- For a robot's wrist: keeps coolant mist and chips out from under a moulded cover over a belt drive.
- Datum: axis of the driven pulley; x toward the motor.
- Cover rim: from x = -51 to 167, 98 mm wide at the pulley end and 118 mm at the motor end, corners rounded by 47 and 16 mm. Its wall is 2.5 mm, and its outer edge may carry a small moulding scar.
- Four M4 screws at (28, ±48) and (148, ±52), through pads in the cover.
- The housing's face is milled flat. A recess for the motor's plate reaches to x = 164, and the face ends at x = 168.
- The cover may warp by a few tenths of a millimetre, and its screws are only lightly tightened.
- 400 a year.

A warped plastic rim under light screws needs a soft seal, so this is closed-cell foam, which does not soak up coolant. It is die-cut in one piece from 3 mm sheet and seats at 2 mm. The 1 mm of squeeze takes up the warp.

The frame follows the rim. It starts 0.6 mm inside the outer edge, so a moulding scar does not lift it, and ends 5 mm inside. The 4.4 mm band therefore reaches past the 2.5 mm wall and still seals if it is laid a little off.

At the motor end the recess leaves little face. The band lies from x = 162 to 166.4, and only the last 2.4 mm rest on metal. This is its narrowest footing, and a larger setback would cost more of it.

At each screw the band widens to a 12 mm disc with a 4.5 mm hole. The discs support the cover's pads and keep the frame in place during assembly. They reach further out than the frame: at x = 28 they stand 1.4 mm out past the cover's edge, and at x = 148 they end 0.1 mm inside it. The seal does not suffer, but the moulding scar must lie clear of the screws.

CAD program (FreeCAD, mm):

```python
"""Belt cover gasket."""

import math
import FreeCAD as App
import Part
from FreeCAD import Vector


def mirrored(half):
    """An outline from its half above the u axis."""
    return half + [(u, -v, r) for u, v, r in reversed(half)]


CLEAR = {3: 3.4, 4: 4.5, 5: 5.5, 6: 6.6, 8: 9, 10: 11, 12: 13.5, 16: 18}
FOAM_T = 3
FOAM_WIDTH = 5
FOAM_SETBACK = 0.6  # the frame ends that far inside its cover's edge, clear of the gate's scar; the discs at the screws reach further out
COVER_OUTLINE = mirrored([(167, 59, 16), (-51, 49, 47)])
COVER_SCREWS = [(28, 48), (28, -48), (148, 52), (148, -52)]


def outline(corners, inset=0):
    """The face of an outline; its corner radii must exceed the inset."""
    points = [Vector(u, v, 0) for u, v, r in corners]
    arcs = []
    for i, (u, v, r) in enumerate(corners):
        corner = points[i]
        before = (points[i - 1] - corner).normalize()
        after = (points(i + 1) if callable(points) else points[(i + 1) % len(points)]) - corner
        after.normalize()
        half_angle = before.getAngle(after) / 2
        inward = (before + after).normalize()
        centre = corner + inward * (r / math.sin(half_angle))
        reach = r / math.tan(half_angle)
        scale = (r - inset) / r
        start = centre + (corner + before * reach - centre) * scale
        end = centre + (corner + after * reach - centre) * scale
        arcs.append((start, centre - inward * (r - inset), end))

    edges = []
    for i, (start, middle, end) in enumerate(arcs):
        edges.append(Part.Arc(start, middle, end).toShape())
        edges.append(Part.LineSegment(end, arcs[(i + 1) % len(arcs)][0]).toShape())
    return Part.Face(Part.Wire(edges))


up = Vector(0, 0, FOAM_T)
gasket = outline(COVER_OUTLINE, FOAM_SETBACK).extrude(up)
gasket = gasket.cut(outline(COVER_OUTLINE, FOAM_WIDTH).extrude(up))
discs = [Part.makeCylinder(6, FOAM_T, Vector(u, v, 0)) for u, v in COVER_SCREWS]
gasket = gasket.multiFuse(discs).removeSplitter()
for u, v in COVER_SCREWS:
    gasket = gasket.cut(Part.makeCylinder(CLEAR[4] / 2, FOAM_T + 2, Vector(u, v, -1)))

result = gasket
Part.show(result)
```
